A robot arm froths and pours milk from a steel pitcher, which staff take off by hand every day to wash. What's missing is the piece that stays on the pitcher and fits the arm.

The pitcher is stainless, 82 mm across, with a 0.8 mm wall. Its upright axis runs 93 mm ahead of the tool flange's face and 64 mm to one side of the flange's axis. Full, it weighs 1 kg.

The arm offers a flat upright face, 16 mm to that same side and ending 56 mm ahead. Two 4 mm pins stand out 4 mm from it, at 33 and 51 mm ahead. Between them, at 42, an M5 stud stands out 20 mm and takes a knurled nut 11.5 high. The shell round this face leaves a channel 12.6 mm high, starting 27.5 mm ahead.

No crevice may hold milk. One per station, 300 a year.

The lug joins the pitcher for good, so it is 304 as well and is welded on. Laser cutting from 12 mm plate gives the whole profile in one cut, and 12 mm fits the 12.6 mm channel.

A saddle of 41 mm radius lies on the wall over 84°, about 60 mm of arc. That spreads the load over a wall of only 0.8 mm. Its ends stand square to the wall, which gives a seal weld all round an open corner to fill, and leaves no gap for milk.

The shank is 10 mm thick, and 7 mm remain at the thinnest point of the saddle. The pins carry the weight: 10 N x 60 mm over their 18 mm spacing is 33 N on the front one. One hole is 4.1 mm and locates; the other is 4.3 mm and forgives the spacing. The stud's hole is 5.5 mm; its nut resists tilting, with 10 x 48 / 6 = 80 N.

CAD program (build123d, mm):

```python
"""Pitcher lug. x runs from the flange's axis, with the pitcher at -x; y runs ahead from the flange's face; z runs up from the lug's underside, 6 mm below that axis."""

import math
from dataclasses import dataclass
from build123d import *

PITCHER_R = 41
TONGUE_X = -16
TANG_START = 28
LUG_W = 12
LUG_T = 10
LUG_WEB = 7
LUG_WRAP = 84
LUG_END = 125
LUG_PINS = (33, 51)
LUG_STUD = 42
PITCHER_Z = 93
PITCHER_X = TONGUE_X - LUG_WEB - PITCHER_R
PITCH = {3: 0.5, 4: 0.7, 5: 0.8, 6: 1, 8: 1.25, 12: 1.75}
CLEAR = {3: 3.4, 4: 4.5, 5: 5.5, 6: 6.6, 8: 9, 12: 13.5}


@dataclass(frozen=True)
class Bore:
    """A hole that enters at the origin of its place and runs along that place's -z."""

    place: Location
    d: float
    depth: float
    tap: float = 0  # depth of thread; d is then the thread's size
    sink: float = 0  # countersink's diameter
    ream: bool = False
    flat: bool = False  # a counterbore
    pitch: float = 0

    core = property(lambda h: round(h.d - (h.pitch or PITCH[h.d]), 1) if h.tap else h.d)


def drill(holes):
    cutters = []
    for h in holes:
        steps = [(h.d / 2, -h.tap), (h.core / 2, -h.tap)] if h.tap else []
        mouth = [(h.sink / 2, 2), (h.sink / 2, 0), (h.d / 2, (h.d - h.sink) / 2)] if h.sink else [(h.d / 2, 0)]
        cutters.append(h.place * revolve(section([(0, mouth[0][1]), *mouth, *steps, (h.core / 2, -h.depth), (0, -h.depth)]), Axis.Z, mode=Mode.PRIVATE))
    if cutters:
        add(cutters, mode=Mode.SUBTRACT)


def chamfered(points):
    """A closed outline of (r, z) or (r, z, chamfer), with its corners broken."""
    out = []
    for k, p in enumerate(points):
        if len(p) == 2:
            out.append(p)
            continue
        for q in (points[k - 1], points[(k + 1) % len(points)]):
            f = p[2] / math.dist(p[:2], q[:2])
            out.append((p[0] + (q[0] - p[0]) * f, p[1] + (q[1] - p[1]) * f))
    return out


def section(points, plane=Plane.XZ):
    with BuildSketch(plane) as sketch:
        with BuildLine():
            Polyline(*chamfered(points), close=True)
        make_face()
    return sketch.sketch


def sector(inner, outer, facing, half, z):
    with BuildSketch(Plane.XY.offset(z)) as sketch:
        with BuildLine():
            arcs = [CenterArc((0, 0), r, facing - half, 2 * half) for r in (inner, outer)]
            Line(arcs[0] @ 0, arcs[1] @ 0)
            Line(arcs[0] @ 1, arcs[1] @ 1)
        make_face()
    return sketch.sketch


LUG_PLACE = Pos(0, LUG_W / 2, 0) * Rot(90, 0, 0)  # sets the lug against the arm's upright face, in a frame whose z points ahead


def lug_seat(z, out=0):
    return Pos(TONGUE_X - out, 0, z) * Rot(0, -90, 0)


LUG_HOLES = [Bore(LUG_PLACE.inverse() * lug_seat(z, LUG_T), d, LUG_T + 3) for z, d in zip((*LUG_PINS, LUG_STUD), (4.1, 4.3, CLEAR[5]))]


def lug_outline():
    """A saddle that lies on the pitcher's wall all over and is seal-welded all round; its ends stand square to the wall."""
    with BuildSketch() as outline:
        with Locations((PITCHER_X, PITCHER_Z)):
            add(sector(PITCHER_R / 2, 2 * PITCHER_R, 0, LUG_WRAP / 2, 0))
        with Locations((TONGUE_X, TANG_START)):
            Rectangle(LUG_T, PITCHER_Z - TANG_START, align=(Align.MAX, Align.MIN))
            Rectangle(PITCHER_R, LUG_END - TANG_START, align=(Align.MAX, Align.MIN), mode=Mode.INTERSECT)
        with Locations((PITCHER_X, PITCHER_Z)):
            Circle(PITCHER_R, mode=Mode.SUBTRACT)
    return outline.sketch


outline = lug_outline()
thickness = LUG_W
holes = LUG_HOLES

with BuildPart() as piece:
    extrude(outline, thickness)
    drill(holes)

result = piece.part
```
